A wheeled inspection cart has a welded frame with two long rails at the bottom and two at the top, all alike. We need 200 a year.

Datum: middle of the rail's length.
- The outer side is welded to the cabinet's sheet skin, which is flat for 1160 mm before its corners curve away.
- Cross tubes, 40 mm high, butt flush against the inner side, 60 mm from the skin.
- The top plate lies on the upper rails. M8 x 50 screws go up into it at -410, -190, 190 and 460 mm, 30 mm from the skin. Each carries a 13 mm spacer, so that its head stands below the rail.
- A lower rail carries half of a loaded 270 kg cart between castors 1120 mm apart.
- The ends stand free in the cabinet's corners, where hands reach.

The skin and the cross tubes ask for a straight member 60 mm wide and 40 mm high, so a stock S235 tube, sawn square, does it without any bending. At 1160 mm it fills the flat of the skin and stops where the corners begin.

The wall is 2 mm. If half the cart's weight, 1.32 kN, stood in mid-span, it would give 1.32 x 1.12 / 4 = 0.37 kN m. On a section modulus of about 5000 mm³ that is 74 MPa, a third of yield.

Each screw has a 9 mm hole in the upper wall and a 15 mm hole in the lower one, which lets the 13 mm spacer through to stand against the upper wall. Tightening then doesn't squeeze the tube. The large holes are countersunk to 16 mm and the open ends broken 0.3 mm, because hands meet both. All four rails get the same holes, so there is only one piece to saw and drill.

CAD program (FreeCAD, mm):

```python
"""Long rail. Its ends stand open in the cabinet's corners."""

import FreeCAD as App
import Part
from FreeCAD import Vector

BODY_L = 1280
BODY_R = 60
EDGE_BREAK = 0.3
TUBE = 40
TUBE_WALL = 2
TUBE_INNER_R = 2
RAIL_W = 60
RAIL_L = BODY_L - 2 * BODY_R
ACCESS = 15  # through which a screw reaches the far wall of a tube
TOP_SCREW_X = (-410, -190, 190, 460)
CLEAR = {3: 3.4, 4: 4.5, 5: 5.5, 6: 6.6, 8: 9, 10: 11}


def rounded_bar(w, h, length, r):
    """Lies along x, centred on the origin, with its long edges rounded."""
    bar = Part.makeBox(length, w, h, Vector(-length / 2, -w / 2, -h / 2))
    return bar.makeFillet(r, [e for e in bar.Edges if abs(e.CenterOfMass.x) < 1e-6])


def long_rail_holes():
    """The wide holes underneath lie open to the hand, and are countersunk."""
    depth = TUBE_WALL + 1
    r = ACCESS / 2
    sink_r = (ACCESS + 1) / 2
    cutters = []
    for x in TOP_SCREW_X:
        cutters.append(Part.makeCylinder(CLEAR[8] / 2, depth + 1, Vector(x, 0, TUBE / 2 - depth)))
        cutters.append(Part.makeCylinder(r, depth + 1, Vector(x, 0, -TUBE / 2 - 1)))
        cutters.append(Part.makeCone(sink_r, r, sink_r - r, Vector(x, 0, -TUBE / 2)))
    return cutters


def frame_tube(w, h, length, holes=(), wall=TUBE_WALL):
    outside = rounded_bar(w, h, length, TUBE_INNER_R + wall)
    inside = rounded_bar(w - 2 * wall, h - 2 * wall, length, TUBE_INNER_R)
    tube = outside.cut(inside)
    for cutter in holes:
        tube = tube.cut(cutter)
    return tube.removeSplitter()


rail = frame_tube(RAIL_W, TUBE, RAIL_L, long_rail_holes())
end_edges = [e for e in rail.Edges if abs(abs(e.CenterOfMass.x) - RAIL_L / 2) < 1e-4]

result = rail.makeChamfer(EDGE_BREAK, end_edges)
Part.show(result)
```
